Thin-walled drive tubes carry motor torque along a robot's forearm. A coupling in each tube end must join it to a shaft tail, take up small misalignment and come apart by pulling.

Distances are from the shaft's shoulder, which is 25 mm in diameter.

- Shaft tail: neck of 14 mm diameter to 14, involute spline of module 1 with 17 teeth from 14 to 26, nose of 14 mm to 31. The spline's teeth have a pressure angle of 20 degrees and a tip diameter of 19 mm, and are 0.04 mm thinner than half the pitch.
- Drive tube: 30 mm outside, end face at 16, bored 26.5 mm for a depth of 26.
- A rubber ring, 14 mm bore and 3.5 mm cord, lies on the neck against the shoulder. It must keep grease in and the tube centred.
- 15 N m in a stop, 5,160 rpm.
- The assembly passes through 40 mm openings.
- 6,000 a year.

Two jobs share this piece: a firm hold in the tube and a loose, greased hold on the spline.

For the first, a seat 26.56 mm in diameter and 25 long is pressed into the 26.5 bore. The 0.06 mm grip should hold about 100 N m by rough estimate, against 15 needed. A 30 mm collar, 15 long, stops against the tube's end, flush with its outside, and leaves 1 mm to the shaft's shoulder.

For the second, I broach 17 teeth right through the 40 mm length, since a broach needs an open end. The 15.6 mm bore clears the nose. Outside the teeth 3.6 mm of wall remain.

The mouth opens as a cone, from 15.6 to 21 mm over 5 mm. It guides the tail in and presses the rubber ring onto neck and shoulder. Tempered 42CrMo4 resists the spline's rubbing and can still be broached.

CAD program (CadQuery, mm):

```python
"""Coupling. Its mouth lies on z = 0, 1 mm from the shaft's shoulder, and z rises into the tube."""

import math
import cadquery as cq


def polar(radius, angle):
    return radius * math.cos(math.radians(angle)), radius * math.sin(math.radians(angle))


def evenly(count, start=0):
    return [start + 360 * k / count for k in range(count)]


def teeth_outline(module, teeth, addendum=1):
    """Involute teeth of 20 degrees, the first on +x."""
    pitch = module * teeth / 2
    base, root, tip = pitch * math.cos(math.radians(20)), pitch - 1.25 * module, pitch + addendum * module

    def half(r):
        rolled = [math.acos(min(base / radius, 1)) for radius in (pitch, r)]
        lag = [math.tan(a) - a for a in rolled]
        return math.degrees(math.pi * module / (4 * pitch) + lag[0] - lag[1])

    radii = [root + (tip - root) * share for share in (0, 0.2, 0.4, 0.6, 0.8, 1)]
    sketch = cq.Workplane("XY").moveTo(*polar(root, -half(root)))
    for middle in evenly(teeth):
        rising = [polar(r, middle - half(r)) for r in radii]
        falling = [polar(r, middle + half(r)) for r in radii[::-1]]
        sketch = (
            sketch.spline(rising[1:], includeCurrent=True)
            .threePointArc(polar(tip, middle), falling[0])
            .spline(falling[1:], includeCurrent=True)
            .lineTo(*polar(root, middle + 360 / teeth - half(root)))
        )
    return sketch.close()


SPLINE_MODULE = 1
SPLINE_TEETH = 17
COUPLING_D = 30
COUPLING_COLLAR = 15
COUPLING_LENGTH = 40
COUPLING_SEAT = 26.5
COUPLING_BORE = 15.6
COUPLING_GRIP = 0.06
EDGE = 0.5

collar_r = COUPLING_D / 2
seat_r = (COUPLING_SEAT + COUPLING_GRIP) / 2
bore_r = COUPLING_BORE / 2
COUPLING_PROFILE = [
    (collar_r - EDGE, 0),
    (collar_r, EDGE),
    (collar_r, COUPLING_COLLAR),
    (seat_r, COUPLING_COLLAR),
    (seat_r, COUPLING_LENGTH - EDGE),
    (seat_r - EDGE, COUPLING_LENGTH),
    (bore_r + EDGE, COUPLING_LENGTH),
    (bore_r, COUPLING_LENGTH - EDGE),
    (bore_r, 5),
    (10.5, 0),
]

body = cq.Workplane("XZ").polyline(COUPLING_PROFILE).close().revolve(360, (0, 0, 0), (0, 1, 0))
teeth = teeth_outline(SPLINE_MODULE, SPLINE_TEETH, addendum=1.2).extrude(COUPLING_LENGTH)

result = body.cut(teeth)
```
